The two main bearings of our joint reducer stand back to back, and screwing the rear flange down draws their inner rings together. How hard they are drawn depends on a stack of parts that varies from unit to unit. I need the piece that evens this out.

It lies between the flange's shoulder and the rear bearing's inner ring, where the gap is nominally 1 mm. The flange's seat is 94.02 in diameter, with its shoulder out to 105. The inner ring's face runs from 95 to 102.5. Four M3 screws come up through the shoulder at radius 49.2 during repairs; they push against your part to lift the flange away from the bearing.

In service it passes the preload, up to 3,920 N of thrust and at most 882 N m of tilt, without sliding, in grease. 5,000 a year.

The thickness does the work here: a thicker ring pushes the inner ring further in and raises the preload. So the part is a plain flat ring, nominally 1 mm, ground on both faces to the grade that the measured stack asks for.

Its outside is 102.5, the same as the inner ring's face, so it backs the whole face and goes no further. The 94.8 bore slips over the flange's seat with about 0.4 mm a side. Between those edges it covers the four M3 holes fully, and the jacking screws meet steel instead of the bearing.

Stress is no concern: 3,920 N over some 1,160 mm² is 3.4 MPa, the whole tilt would add about 32 MPa at the edge, and nothing slides. C45 can therefore stay unhardened. The ring is stamped, tumbled and ground.

The model, in OpenSCAD:

```openscad
// Preload spacer.

$fn = 192;

MAIN_SHOULDER_D = 102.5;
SPACER_T = 1;
SPACER_BORE = 94.8;

eps = 0.01;

module spacer(d, bore, thickness) {
    difference() {
        cylinder(d = d, h = thickness);
        translate([0, 0, -eps])
            cylinder(d = bore, h = thickness + 2 * eps);
    }
}

spacer(d = MAIN_SHOULDER_D, bore = SPACER_BORE, thickness = SPACER_T);
```
